Two tension springs, side by side, help to hold up the crocodile's head. Design the cross pin that their hooks pull on. The same pin is used at both ends of the pair.

Measure from the pin's middle. At one end of the springs it sits in a 10 mm thick steel plate with a 12.4 mm hole. At the other it sits in an eye 14 mm wide, bored 12.05 mm. Both are centred on the datum. The springs pull square to the pin, 25 mm to each side. Their hooks are of 4 mm wire and must not wander along the pin as the neck nods.

Each spring pulls with up to 350 N. The neck works about seven times a minute during shows. Make 40 a year.

The two bores settle the diameter: 12 mm enters both. The pin is turned from S355, which can be welded into the plate.

A groove at each spring keeps its hook in place. It is 4.15 mm wide for 4 mm wire and goes down to 10 mm diameter, so the wire sits 1 mm deep. The grooves are 50 mm apart, and the pin runs 6 mm past the middle of each. At 62 mm overall, this leaves a shoulder of nearly 4 mm outside each hook. Small 0.5 mm chamfers help it into the bores.

Bending is worst at the plate's face, 20 mm from the spring: 350 N × 20 mm = 7 N m, or about 41 MPa in a 12 mm pin. The grooves lie where the bending has run out, so they cost no useful strength.

The model, in FreeCAD:

```python
"""Neck spring pin. It stands along z with one end on z = 0, so the middle that the brief measures from is at z = 31."""

import FreeCAD as App
import Part
from FreeCAD import Vector

SPRING_PIN = 12
GROOVE_D = 10
GROOVE_WIDE = 4.15
NECK_SPRING_X = 25
PIN_END = 6
EDGE = 0.5


def spring_pin(long, grooves):
    pin = Part.makeCylinder(SPRING_PIN / 2, long)
    pin = pin.makeChamfer(EDGE, [e for e in pin.Edges if isinstance(e.Curve, Part.Circle)])
    for z in grooves:
        base = Vector(0, 0, z - GROOVE_WIDE / 2)
        ring = Part.makeCylinder(SPRING_PIN, GROOVE_WIDE, base).cut(Part.makeCylinder(GROOVE_D / 2, GROOVE_WIDE, base))
        pin = pin.cut(ring)
    return pin


result = spring_pin(2 * (NECK_SPRING_X + PIN_END), [PIN_END, 2 * NECK_SPRING_X + PIN_END])
Part.show(result)
```
